The lower half of a round satellite antenna hangs between the legs of a carrying handle, above a swinging telescope. Heights are above the telescope's axis, in mm; the antenna's centre is the datum across.

- Telescope: sweeps up to 85.
- Handle legs: on ±y, 115 apart at height 89.6, where two 2.9 × 9.5 tapping screws come through each 3 mm leg, 11 each side of the middle.
- Receiver board: underside at 92.6, screws at (±24, ±19).
- Metal ground plate: underside at 98.5, three screws at radius 39 (0°, 120°, 240°).
- Dome: 113 across, rim at 94.2, foam seal 2 thick. Four posts end at 90.5, radius 49 (35°, 145°, 215°, 325°), screwed from below.
- Screws of board, plate and dome: 2.2 × 6.5 tapping.
- Cable: 2 mm, in a 4.4 mm wide grommet, through the side at 90.6 toward −y.
- 0.25 kg filled; jolts of 3 g. Outdoors, IP55.
- 2,000 a year.

ASA stands sunlight, and at this volume one moulding can carry all the posts. The tray is a flat dish 113 mm across, with floor and wall of 2.4 mm. Its underside lies at height 86, which leaves 1 mm over the telescope. Its rim ends at 92.8, so the 2 mm foam is squeezed to 1.4 mm under the dome.

Toward each leg the round wall grows into a flat ear, 30 mm wide, that fits between the legs. Blocks behind the ears give the handle's screws 7.5 mm of drilled depth. The jolt is only 7 N, so four screws are ample.

Posts of 4.8 mm carry board and ground plate at their two heights. The dome's screws sit in 2.5 mm deep counterbores, so no head reaches down toward the telescope.

The cable's notch, 4.2 mm wide, is open at the rim: cable and grommet are laid in, and the foam closes it. Everything but the ears' holes leaves the mould in one direction.

CAD program (build123d, mm):

```python
"""Antenna tray. The telescope's axis, from which the brief counts heights, lies at z = 218."""

import math
from build123d import *

WALL = 2
ANTENNA_R = 56.5
ANTENNA_BOTTOM = 304
ANTENNA_SEAM = (310.8, 312.2)
ANTENNA_SCREW_R, EAR_SCREW_X, EAR_Z, EAR_Y, EAR_LEAD_Z = 49, (-11, 11), 307.6, 57.4, 308.6
RECEIVER_BOARD_Z = 310.6
RECEIVER_SCREWS = [(x, y) for x in (-24, 24) for y in (-19, 19)]
GROUND_Z = 316.5
GROUND_SCREW_R = 39


def polar(r, angle, z=0):
    return (r * math.cos(math.radians(angle)), r * math.sin(math.radians(angle)), z)


def toward(origin, z_dir):
    return Plane(origin, z_dir=z_dir).location


def rod(d, start, end, d_end=None):
    """A cylinder, or a cone if it ends in another diameter."""
    way = Vector(end) - Vector(start)
    plane = Plane(start, z_dir=way)
    return Solid.make_cone(d / 2, d_end / 2, way.length, plane) if d_end else Solid.make_cylinder(d / 2, way.length, plane)


def boss(d, x, y, tip, root, draft=1):
    """A drafted round post along z: d at its tip, wider at its root."""
    return rod(d, (x, y, tip), (x, y, root), d + 2 * abs(root - tip) * math.tan(math.radians(draft)))


def outline(points, z=0):
    """A face through (x, y) or (x, y, corner radius)."""
    face = Face(Wire.make_polygon([(*p[:2], z) for p in points]))
    for x, y, r in (p for p in points if len(p) > 2 and p[2]):
        face = face.fillet_2d(r, [face.vertices().sort_by_distance((x, y, z))[0]])
    return face


def rect(x0, x1, y0, y1, r=0, z=0):
    low, high = r if isinstance(r, tuple) else (r, r)
    return outline([(x0, y0, low), (x1, y0, low), (x1, y1, high), (x0, y1, high)], z)


def prism(face, high, draft=0):
    """The face raised along z, or sunk if high is negative; it narrows by the draft."""
    solid = Solid.extrude(face, (0, 0, high))
    flanks = [f for f in solid.faces() if abs(f.normal_at().Z) < 0.5]
    return solid.draft(flanks, Plane((0, 0, face.center().Z), z_dir=(0, 0, high)), draft) if draft else solid


def spun(profile):
    """A solid of revolution about z from (diameter, z) or (diameter, z, corner radius)."""
    return Solid.revolve(Plane.XZ * outline([(p[0] / 2, *p[1:]) for p in profile]), 360, Axis.Z)


def drilled(at, along, d, depth, **more):
    return dict(at=tuple(at), along=tuple(along), d=d, depth=depth, **more)


def hole_shapes(holes):
    """Drilled holes with their points; threads stand at the major diameter."""
    shapes = []
    for hole in holes:
        d, depth = hole.get("ream", hole["d"]), hole["depth"]
        mouth = hole.get("tap", d)
        sink = hole.get("countersink", mouth)
        profile = [(0, -0.4), (sink, -0.4), *([(sink, 0), (mouth, (sink - mouth) / 2)] if sink > mouth else [])]
        profile += [(mouth, hole["tap_depth"]), (d, hole["tap_depth"])] if "tap" in hole else []
        shapes.append(toward(hole["at"], hole["along"]) * spun([*profile, (d, depth), (0, depth + 0.3 * d)]))
    return shapes


HALF_TURN = (Rot(0, 0, 0), Rot(0, 0, 180))
ANTENNA_SCREWS = [polar(ANTENNA_SCREW_R, a)[:2] for a in (35, 145, 215, 325)]
DOME_SEAT = ANTENNA_BOTTOM + 4.5
GROUND_SCREWS = [polar(GROUND_SCREW_R, a)[:2] for a in (0, 120, 240)]
EAR_HOLES = [drilled((x, side * EAR_Y, EAR_Z), (0, -side, 0), 2.3, 7.5) for side in (-1, 1) for x in EAR_SCREW_X]


def lead_notch():
    """The lead is laid into it with its grommet, and the band closes it."""
    return prism(rect(-2.1, 2.1, -EAR_Y - 1, 4.5 - ANTENNA_R, 0, ANTENNA_SEAM[0]), EAR_LEAD_Z - 2 - ANTENNA_SEAM[0], 3)


def tray_body(wall=0):
    top, d = ANTENNA_SEAM[0] + bool(wall), 2 * (ANTENNA_R - wall)
    return spun([(0, ANTENNA_BOTTOM + wall), (d - 1, ANTENNA_BOTTOM + wall, 0 if wall else 3), (d, top), (0, top)])


def tray_moulding():
    floor, seam = ANTENNA_BOTTOM + WALL - 0.5, ANTENNA_SEAM[0]
    with BuildPart() as tray:
        add(tray_body())
        add([turn * prism(rect(-15, 15, ANTENNA_R - 3.6, EAR_Y + 0.1, 1, seam), ANTENNA_BOTTOM + 0.6 - seam, 1.4) for turn in HALF_TURN])
        add([tray_body(WALL + 0.4), lead_notch()], mode=Mode.SUBTRACT)
        add([prism(rect(x - 2.6, x + 2.6, *sorted((side * (EAR_Y - 10), side * (EAR_Y - 3))), 0.5, floor), seam - floor - 0.4, 1) for x in EAR_SCREW_X for side in (-1, 1)])
        for points, top in ((RECEIVER_SCREWS, RECEIVER_BOARD_Z), (GROUND_SCREWS, GROUND_Z)):
            add([boss(4.8, x, y, top, floor) for x, y in points])
            add([rod(1.8, (x, y, max(top - 7, ANTENNA_BOTTOM + 1.2)), (x, y, top)) for x, y in points], mode=Mode.SUBTRACT)
        add([boss(7.6, x, y, DOME_SEAT, floor) for x, y in ANTENNA_SCREWS])
        add([shape for x, y in ANTENNA_SCREWS for shape in (boss(4.6, x, y, ANTENNA_BOTTOM + 2.5, ANTENNA_BOTTOM), rod(2.5, (x, y, ANTENNA_BOTTOM), (x, y, seam)))], mode=Mode.SUBTRACT)
    return tray.part


with BuildPart() as tray:
    add(tray_moulding())
    add(hole_shapes(EAR_HOLES), mode=Mode.SUBTRACT)

result = tray.part
```
